Behind a drone's battery, this cover shields the power connections from rain and spray. Use the frame's own axes, in mm: x toward the tail from the frame's middle, z square to the frame from the beams' mid-height. The frame slopes 11 degrees down to the tail. The tray below has its rim at z = 24, with its back at x = 371 and its sides at y = ±160. Screws come up at (353, ±68) and (325, ±122). Two 10 mm leads arch to z = 63, out to x = 324, between y = -30 and 48. The battery is lifted out past the cover's front edge: at z = 92 its 224 mm wide back is at x = 188, and an 84 mm wide head reaches x = 212. Arm hinges pass through the sides, with tops rising from z = 19 at x = 193 to 44 at x = 269, and end at x = 300. The cover is outdoors all its life and is removed for service. Plan for 3,000 a year.

Sun, rain and a gloved hand with an 8 kg battery are what this cover meets, so it is a 2.5 mm shell in ASA, which weathers well and is tough.

Its front edge is stepped to the battery's outline: at x = 204 behind the body and x = 222 behind the head. That leaves about 10 mm or more behind them at roof height, so the battery can come up without scraping. The roof lies near z = 95, well over the leads. It carries a shallow recess with four dimples.

The back walls lean in by 20 to 24 degrees and the sides by 3, so the shell leaves the mould in one straight pull. Side windows slope with the hinges and stay about 5 mm or more above them.

Four bosses inside the rim take self-tapping screws from the tray's side. The top has no screw holes, and rain runs off toward the tail, except from the recess. Its floor drops only 7.5 mm to the rear, where the rim stands 9 mm high, so it keeps a puddle of about 14 ml. None of that leaks in, but nothing sits in the recess either: leave it out before the mould is cut. Rain can also fall through the open gap behind the battery, so the power connections need seals of their own.

CAD program (CadQuery, mm):

```python
"""Tail cover."""

import math
import cadquery as cq

COVER_WALL = 2.5
COVER_R = 7
TAIL_RIM = 24
TAIL_PLAN = [(371, 0, 0), (371, 40, 20), (349, 100, 35), (280, 160, 90)]
TAIL_SHELF = [(250, 130, 67, 80, 81), (250, 157, 50, 88, 42)]  # in the frame's slope
TAIL_SPINE = [(250, 0, 95, 0, 88), (250, 56, 93, 88, 42), (345, 0, 82, 0, 52)]  # in the frame's slope


def tan(degrees):
    return math.tan(math.radians(degrees))


def polar(r, degrees):
    return r * math.cos(math.radians(degrees)), r * math.sin(math.radians(degrees))


def signs(x, y):
    return [(i * x, j * y) for i in (-1, 1) for j in (-1, 1)]


def aim(bearing, rise):
    return cq.Vector(*polar(polar(1, rise)[0], bearing), polar(1, rise)[1])


def disc(d):
    return cq.Sketch().circle(d / 2)


def prism(sketch, x, y, z0, z1, taper):
    """The sketch extruded from z0, narrowing toward z1 by the draft angle taper."""
    plane = cq.Plane(origin=(x, y, z0), xDir=(1, 0, 0), normal=(0, 0, 1 if z1 > z0 else -1))
    return cq.Workplane(plane).placeSketch(sketch).extrude(abs(z1 - z0), taper=taper)


def faceted(facets, inset):
    """The convex body behind these facets and their mirror images, each set in by inset."""
    body = cq.Workplane("XY", origin=(0, 0, -500)).box(1600, 1600, 1600, centered=(True, True, False))
    for x, y, z, bearing, rise in facets:
        for side in (1, -1) if bearing % 180 else (1,):
            normal = aim(side * bearing, rise)
            plane = cq.Plane(origin=cq.Vector(x, side * y, z) - normal * inset, normal=normal)
            body = body.cut(cq.Workplane(plane).rect(5000, 5000).extrude(3000))
    return body.solids().val()


def softened(facets, r, wall=0):
    """That body with its edges rounded to r; with wall, the room inside it."""
    shells = faceted(facets, r).shell([], r - wall).Shells()
    outer = max(shells, key=lambda s: s.BoundingBox().DiagonalLength)
    return cq.Workplane(obj=cq.Solid.makeSolid(outer))


def walls(plan, z, rises):
    return [(x, y, z, bearing, rise) for (x, y, bearing), rise in zip(plan, rises)]


def rim_screws(plan):
    """Four places 7 mm inside the rim, one on each slanted facet."""
    spots = [cq.Vector(x, y, 0) + aim(bearing + 90, 0) * 32 - aim(bearing, 0) * 7 for x, y, bearing in plan[1:3]]
    return [(v.x, side * v.y) for v in spots for side in (-1, 1)]


TAIL_RECESS, TAIL_DIMPLES = (262, 44, 76, 10), (31, 26)  # middle, length, width, depth; the dimples, from its middle


def tail_body(wall=0):
    back = walls(TAIL_PLAN, TAIL_RIM, (24, 22, 20, 3))
    shelf = softened(back + TAIL_SHELF + [(150, 0, 0, 180, 0), (0, 0, 0, 0, -90)], COVER_R, wall)
    spine = softened(back[:3] + TAIL_SPINE + [(160, 0, 0, 180, 0), (0, 0, 10, 0, -90), (0, 110, 0, 90, 0)], COVER_R, wall)
    body = shelf.union(spine)
    x, length, width, depth = TAIL_RECESS
    recess = cq.Sketch().rect(length + 2 * wall, width + 2 * wall).vertices().fillet(6 + wall).reset()
    body = body.cut(prism(recess, x, 0, 100, 95 - depth - wall, 10))
    if not wall:
        for dx, y in signs(*TAIL_DIMPLES):
            body = body.cut(prism(disc(12), x + dx, y, 97, 93.8 - dx * tan(2), 20))
    return body


# What the battery and the hinges take out of the tail cover
bay = (
    cq.Workplane("XY", origin=(0, 0, -10))
    .polyline([
        (100, -170), (100, 170), (182, 170), (182, 117), (204, 117), (204, 48),
        (222, 48), (222, -48), (204, -48), (204, -117), (182, -117), (182, -170),
    ])
    .close()
    .extrude(130)
)
window = (
    cq.Workplane("XZ", origin=(0, -140, 0))
    .polyline([(170, 10), (170, 29), (297, 54), (315, 10)])
    .close()
    .extrude(30)
    .edges("|Y")
    .edges(">Z")
    .fillet(10)
)

cover = tail_body().cut(tail_body(COVER_WALL))

clip = tail_body(COVER_WALL / 2)
for x, y in rim_screws(TAIL_PLAN):
    cover = cover.union(prism(disc(7), x, y, TAIL_RIM + 60, TAIL_RIM, 0.55).intersect(clip))
    cover = cover.cut(prism(disc(2.5), x, y, TAIL_RIM, TAIL_RIM + 11.5, 0.55))

below = cq.Workplane("XY", origin=(0, 0, TAIL_RIM - 100)).box(1600, 1600, 100, centered=(True, True, False))
cover = cover.cut(below).cut(bay).cut(window).cut(window.mirror("XZ"))

result = cover
```
